- The part holds a 25 mm cable bundle where it enters a hollow robot arm, and keeps it off the edge of the opening.
- Datum: the arm's lower pivot; x to the rear, y along the pivot, z up the arm.
- The arm's floor has its underside at z = 232 and is 20 mm thick. Its opening runs from x = −150 to −20 and y = 48 to 190.
- Fixing: two M6 threads in that underside, at x = −195 and −170, y = 78, reached from below.
- The bundle lies against the rear of the guard, centred at x = −106.5. It is strapped at (y, z) = (92, 305) and (172, 466).
- Load: about 10 N at the upper strap as the arm swings.
- Dry, inside the casting. 400 a year.

One bent strip does this: a foot under the floor, and a tongue that rises through the opening. I cut it by laser from 3 mm S235, bend it once with a 3 mm inner radius, and zinc it.

The tongue stands at x = −120, which keeps the bundle clear of the opening's front edge at −150. It leans along the line between the two straps, so the cables lie straight on it. At 36 mm it is wider than the 25 mm bundle, and the straps simply go round it, without slots. They still bend over the strip's own long edges, and the bundle runs on past the tip's. Left square from the laser, these edges could cut into both, so I round them to 0.5 mm after cutting, before the strip is bent and zinced.

At the bend, 10 N × 234 mm on a 36 × 3 mm section gives 43 MPa, and the upper strap moves by 4 to 5 mm. That is harmless for a cable. The tip's corners are rounded to 5 mm. Both screws sit in line on the foot, reachable from below.

CAD program (CadQuery, mm):

```python
"""Cable guard."""

import cadquery as cq

CLEARANCE = 6.6  # ISO 273, for M6

CABLE_LANE = 78
CROTCH_Z = 232
GUARD_X = -120
GUARD_T = 3
GUARD_EDGE = 0.5  # radius of the edges that the straps bend over and the bundle runs past
GUARD_SIDE, GUARD_TOE = ((60, 200), (96, 200), (96, 275), (204, 490), (172, 506), (60, 283)), -210
GUARD_TIP = 5  # radius of the two upper corners
GUARD_BOLTS = ((-195, CABLE_LANE), (-170, CABLE_LANE))

back, low = GUARD_X - GUARD_T, CROTCH_Z - GUARD_T
bend_x, bend_z = back - GUARD_T, CROTCH_Z + GUARD_T  # centre of the bend

side = (
    cq.Workplane("YZ")
    .polyline(GUARD_SIDE)
    .close()
    .extrude(-300)
    .edges("|X and (>Y or >Z)")
    .fillet(GUARD_TIP)
)

guard = (
    cq.Workplane("XZ")
    .moveTo(GUARD_X, 600)
    .lineTo(GUARD_X, bend_z)
    .tangentArcPoint((bend_x, low), relative=False)
    .lineTo(GUARD_TOE, low)
    .lineTo(GUARD_TOE, CROTCH_Z)
    .lineTo(bend_x, CROTCH_Z)
    .tangentArcPoint((back, bend_z), relative=False)
    .lineTo(back, 600)
    .close()
    .extrude(-300)
    .intersect(side)
)

# Picked on the tongue; the rounding runs on round the bend and along the foot
guard = (
    guard.edges("not |X")
    .filter(lambda e: e.Center().z > CROTCH_Z + 2 * GUARD_T)
    .fillet(GUARD_EDGE)
)

holes = (
    cq.Workplane("XY", origin=(0, 0, low))
    .pushPoints(GUARD_BOLTS)
    .circle(CLEARANCE / 2)
    .extrude(GUARD_T + 1)
)

result = guard.cut(holes)
```
